- Horizontal plate near the top of a forklift's fixed mast. It anchors two lifting chains and steadies two lift cylinders.
- Datum: x from the carriage face, y from the centre, z from the floor. Underside at z 1680; room up to z 1725.
- It joins two mast rails (rear faces x 202, y 260 to 328 each side) and a folded bracket whose back is at about x 343.
- Chain anchors, M16, at x 235, y ±130, each pull up with 11 kN.
- Cylinders, 50 mm across with 60 mm collars higher up, stand at x 202, y ±195. Clamps below hold them by M8 screws at x 258, y ±173 and ±217. They must come out upward, tilted to miss a crosshead.
- Cross ties rise past with their rear faces at x 166; fingers need a 25 mm gap.
- Cable glands, M20: x 215, y ±101. Switch, M5: x 268 and 296, y 0.
- 200 a year.

Chain pull sets the thickness. Each anchor lifts with 11 kN. The bracket's 8 mm wall is too thin to hold the plate's rear edge against tilting, so the plate is reckoned as a beam from rail to rail, with each anchor 164 mm in from the middle of its rail. From front to back it measures 152 mm, less 20 mm at a gland: 132 x 20² / 6 = 8,800 mm³. That gives 11,000 x 164 / 8,800 = 205 MPa, and the necks behind the slots bear about as much. S355 yields at 345 MPa in this thickness, so it carries the pull. The same thickness gives the M20 glands a full thread.

The plate is laser-cut, and the core holes for M5 and M8, too small to laser through 20 mm, are drilled. It is tapped, then welded to rails and bracket and painted with the mast.

Each cylinder stands in a 60 mm wide slot, open to the front. With its clamp undone it can tilt and be drawn out upward; a closed hole would hold it upright under the crosshead. The slot runs to x 240, and the clamp, not the slot, locates the barrel.

The front edge lies at x 191, which keeps 25 mm behind the rising ties. The outline steps round the rails' rear flanges and follows the inside of the folded bracket, so the welds run along close edges.

The model, in build123d:

```python
"""Head floor. Each cylinder stands in an open slot: with its clamp undone it tilts, and is drawn out upward past the raised crosshead."""

import math
from build123d import *

FLANGE_T = 18
FLANGE_W = 68
CHANNEL = 78.4
OUTER_X, OUTER_Y, INNER_X = 88, 294, 60  # front face and middle of the web
RAIL_DEPTH = CHANNEL + 2 * FLANGE_T
OUTER_BACK, INNER_BACK = OUTER_X + RAIL_DEPTH, INNER_X + RAIL_DEPTH
OUTER_IN = OUTER_Y - FLANGE_W / 2
OUTER_OUT = OUTER_Y + FLANGE_W / 2
HEAD_Z = 1680
HEAD_T = 8
HEAD_FLOOR_T = 20
FINGER_GAP = 25
HEAD_PLAN, HEAD_LEAN = [(107, OUTER_OUT + HEAD_T), (316, OUTER_OUT + HEAD_T), (352, 240)], 4
INNER_TIE_T = 10
CYLINDER_X = 202
CYLINDER_Y = 195
COLLAR_D = 60
SHEAVE_X = 170
SHEAVE_Y = 130
CHAIN_R = 65
SIGNAL_OFFSET = 21
LIMIT_SCREWS = [(x, 0) for x in (268, 296)]
FREE = {3: 3.4, 4: 4.5, 5: 5.5, 6: 6.6, 8: 9, 10: 11, 12: 13.5, 16: 17.5}  # ISO 273 clearance holes
SIDES = (1, -1)
WAYS = {"+x": (1, 0, 0), "-x": (-1, 0, 0), "+y": (0, 1, 0), "-y": (0, -1, 0), "+z": (0, 0, 1), "-z": (0, 0, -1)}
CUT = Mode.SUBTRACT


def plan(z):
    """Sketch plane (x, y); extrudes upward."""
    return Plane.XY.offset(z)


def profile(plane, points):
    """A closed outline; a third number rounds that corner."""
    with BuildSketch(plane) as sketch:
        Polygon(*[p[:2] for p in points], align=None)
        for p in points:
            if len(p) > 2 and p[2]:
                fillet(sketch.vertices().sort_by_distance((p[0], p[1], 0))[0], p[2])
    return sketch.sketch


def mirrored(half, k=1):
    """An outline from its half, mirrored in coordinate k."""
    return list(half) + [tuple(-v if i == k else v for i, v in enumerate(p)) for p in reversed(half)]


def inset(points, by):
    """The line that runs parallel to an open one, to its right."""
    ways = [(Vector(*b[:2]) - Vector(*a[:2])).normalized() for a, b in zip(points, points[1:])]
    normals = [Vector(w.Y, -w.X) for w in ways]
    pairs = zip([normals[0], *normals], [*normals, normals[-1]])
    moved = [Vector(*p[:2]) + (m + n) * (by / (1 + m.dot(n))) for p, (m, n) in zip(points, pairs)]
    return [(p.X, p.Y) for p in moved]


def spots(way, level, points):
    """Places on the face at that level, each with its z pointing out of the face."""
    k = "xyz".index(way[1])
    x_dir = (0, 1, 0) if k == 0 else (1, 0, 0)
    return [Location(Plane((*p[:k], level, *p[k:2]), x_dir, WAYS[way])) for p in points]


def drill(places, d, depth):
    with Locations(*places):
        Cylinder(d / 2, depth, align=(Align.CENTER, Align.CENTER, Align.MAX), mode=CUT)


def tan(degrees):
    return math.tan(math.radians(degrees))


CYLINDERS = [(CYLINDER_X, s * CYLINDER_Y) for s in SIDES]
REAR_ANCHORS = [(SHEAVE_X + CHAIN_R, s * SHEAVE_Y) for s in SIDES]
SIGNAL_Y = SHEAVE_Y - SIGNAL_OFFSET
RISERS = [(215, s * (SIGNAL_Y - 8)) for s in SIDES]
CLAMP_HOLES = [(56, s * 22) for s in SIDES]
CLAMP_SCREWS = [(x + a, y + b) for x, y in CYLINDERS for a, b in CLAMP_HOLES]
TIE_BACK = INNER_BACK - FLANGE_T + INNER_TIE_T
FLOOR_X = TIE_BACK + FINGER_GAP
MAST_GLAND_D = 20

_, first, second, _ = [(x - HEAD_FLOOR_T * tan(HEAD_LEAN), y) for x, y in inset([*HEAD_PLAN, (HEAD_PLAN[2][0], 0)], HEAD_T)]
top, half, end = HEAD_Z + HEAD_FLOOR_T, COLLAR_D / 2, CYLINDER_X + 38
with BuildPart() as part:
    extrude(profile(plan(HEAD_Z), mirrored([(FLOOR_X, CYLINDER_Y - half), (end, CYLINDER_Y - half, 25), (end, CYLINDER_Y + half, 25), (FLOOR_X, CYLINDER_Y + half), (FLOOR_X, OUTER_IN),
                                            (OUTER_BACK, OUTER_IN), (OUTER_BACK, OUTER_OUT), (*first, 20), (*second, 20)])), HEAD_FLOOR_T)
    drill(spots("+z", top, REAR_ANCHORS), FREE[16], HEAD_FLOOR_T)
    drill(spots("+z", top, RISERS), MAST_GLAND_D, HEAD_FLOOR_T)
    drill(spots("+z", top, CLAMP_SCREWS), 8, HEAD_FLOOR_T)
    drill(spots("+z", top, LIMIT_SCREWS), 5, HEAD_FLOOR_T)

result = part.part
```
